Each micro servo carries its name on both long sides, so we need 600,000 of these a year. The label goes on a flat ABS face, 20.1 mm long between the rounded corners and 9.0 mm high between two seams; the upper edge has a 0.1 mm chamfer. Measure from the middle of that face. The seams must stay uncovered, so that the case can be opened for repair.

The servo slides into a frame that leaves 0.2 mm beside each face, and the label mustn't fill that gap or catch on the frame. It sees humid air, fingers and some grease, and carries no load.

The gap to the frame sets the thickness: 0.1 mm of film leaves 0.1 mm free on each side. I choose self-adhesive PET because damp and grease don't soften it as they would paper, and because it can be die cut from a printed strip at this quantity.

The label is 16 x 8.0 mm. Centred on the face, it ends 0.5 mm short of each seam and about 2 mm short of the rounded corners, so no edge has to bend round the case. Die cutting can add about 0.1 mm at each edge and placing can shift it by about 0.3 mm, which still leaves 0.1 mm to the seam, just where the chamfer begins. A label 8.8 mm high would fill the face better, but with the same errors it could lie 0.3 mm over a seam. The corners have a 0.2 mm radius, as a sharp point would lift first when the servo slides into its frame.

The part in OpenSCAD (millimetres):

```openscad
// Label.

$fn = 96;

label_l = 16;
label_h = 8.0;
label_t = 0.1;
label_r = 0.2;

module rounded_rectangle(l, h, r) {
    offset(r = r)
        square([l - 2 * r, h - 2 * r], center = true);
}

linear_extrude(height = label_t)
    rounded_rectangle(label_l, label_h, label_r);
```
